One corner of the skin round a robot's column in a clean room. It keeps hands and dust out, and comes off for service.

- Datum: column axis; z = 0 at the floor.
- It lies against a steel post with its outer face at x = 436, y from -140 to 140, and a pillar with its outer face at y = 401, x from 222 to 282. The corner between is cut off by 68 x 68 mm.
- A mirrored cover meets it at y = 0, on the same post.
- A flat panel laps over its other edge from outside, reaching to x = 280.
- Above: a flange, underside at z = 1158. Below: the base plate, top at z = 101.6.
- A jacking foot stands on the post's face: y up to 155, z from 76 to 136.
- No load but handling.
- 24 a year.

A flat blank with two 45 degree bends follows post, cut corner and pillar in one piece, with no joint at the corner. Laser-cut 1.9 mm DC01, folded and painted, needs no tooling of its own.

It runs from z = 102 to 1157.5, half a millimetre under the flange, so it can be lifted away without touching it. At the middle it stops 0.5 mm short of y = 0, which leaves a 1 mm seam to its partner. The far edge ends at x = 238, so the neighbouring panel laps it by 42 mm and one row of screws holds both.

Fifteen M5 screws in three rows, at 200 mm pitch, keep the long sheet flat on post and pillar. A notch at the bottom, up to y = 156 and z = 137, clears the jacking foot by 1 mm at its side and top. The notch's corner has radius 1, which leaves 1 mm to the foot's square corner too. Radius 3 would leave 3 - 2 x 1.414 = 0.17 mm there, and paint and the screws' play can use that up.

CAD program (CadQuery, mm):

```python
"""Right cover."""

import math
import cadquery as cq

CLEAR = {3: 3.4, 4: 4.5, 5: 5.5, 6: 6.6, 8: 9, 10: 11, 12: 13.5, 16: 17.5}


def grid(xs, ys):
    return [(x, y) for x in xs for y in ys]


def row(first, pitch, count):
    return [first + pitch * k for k in range(count)]


FLANGE_TOP, FLANGE_T = 1190, 32  # both faces seal: they are milled and ground, flat within 0.05, Ra 0.8
FLANGE_Z = FLANGE_TOP - FLANGE_T
FRAME_X, FRAME_Y, FRAME_CUT = 436, 401, 68
PILLAR_X = 252
JACK_W = 310
JACK_Z = 76
JACK_H = 60
SHEET, SHEET_R = 1.9, 2
COVER_Z, COVER_TOP, COVER_END, COVER_SEAM = 102, FLANGE_Z - 0.5, 238, 0.5
COVER_ROWS, COVER_LINES = row(210, 200, 5), (12, 120)


def upright(points):
    """Selects the upright edges of the cover at two corners (x, y)."""
    a, b = [cq.selectors.NearestToPointSelector((x, y, (COVER_Z + COVER_TOP) / 2)) for x, y in points]
    return a + b


line = [(FRAME_X, COVER_SEAM), (FRAME_X, FRAME_Y - FRAME_CUT), (FRAME_X - FRAME_CUT, FRAME_Y), (COVER_END, FRAME_Y)]
shift = SHEET * math.tan(math.radians(22.5))  # the bends are 45 degrees
outside = [
    (FRAME_X + SHEET, COVER_SEAM),
    (FRAME_X + SHEET, FRAME_Y - FRAME_CUT + shift),
    (FRAME_X - FRAME_CUT + shift, FRAME_Y + SHEET),
    (COVER_END, FRAME_Y + SHEET),
]

# folded sheet
part = (
    cq.Workplane("XY", origin=(0, 0, COVER_Z))
    .polyline(line + outside[::-1])
    .close()
    .extrude(COVER_TOP - COVER_Z)
    .edges("|Z")
    .edges(upright(line[1:3]))
    .fillet(SHEET_R)
    .edges("|Z")
    .edges(upright(outside[1:3]))
    .fillet(SHEET_R + SHEET)
)

jack = (
    cq.Workplane("XY", origin=(FRAME_X, -20, 0))
    .box(SHEET, JACK_W / 2 + 1 + 20, JACK_Z + JACK_H + 1, centered=False)
    .edges("|X")
    .fillet(1)  # radius 1 clears the foot's square corner by 1
)

side_holes = (
    cq.Workplane("YZ", origin=(FRAME_X, 0, 0))
    .pushPoints(grid(COVER_LINES, COVER_ROWS))
    .circle(CLEAR[5] / 2)
    .extrude(SHEET)
)
pillar_holes = (
    cq.Workplane("XZ", origin=(0, FRAME_Y, 0))
    .pushPoints(grid([PILLAR_X], COVER_ROWS))
    .circle(CLEAR[5] / 2)
    .extrude(-SHEET)
)

result = part.cut(jack).cut(side_holes).cut(pillar_holes)
```
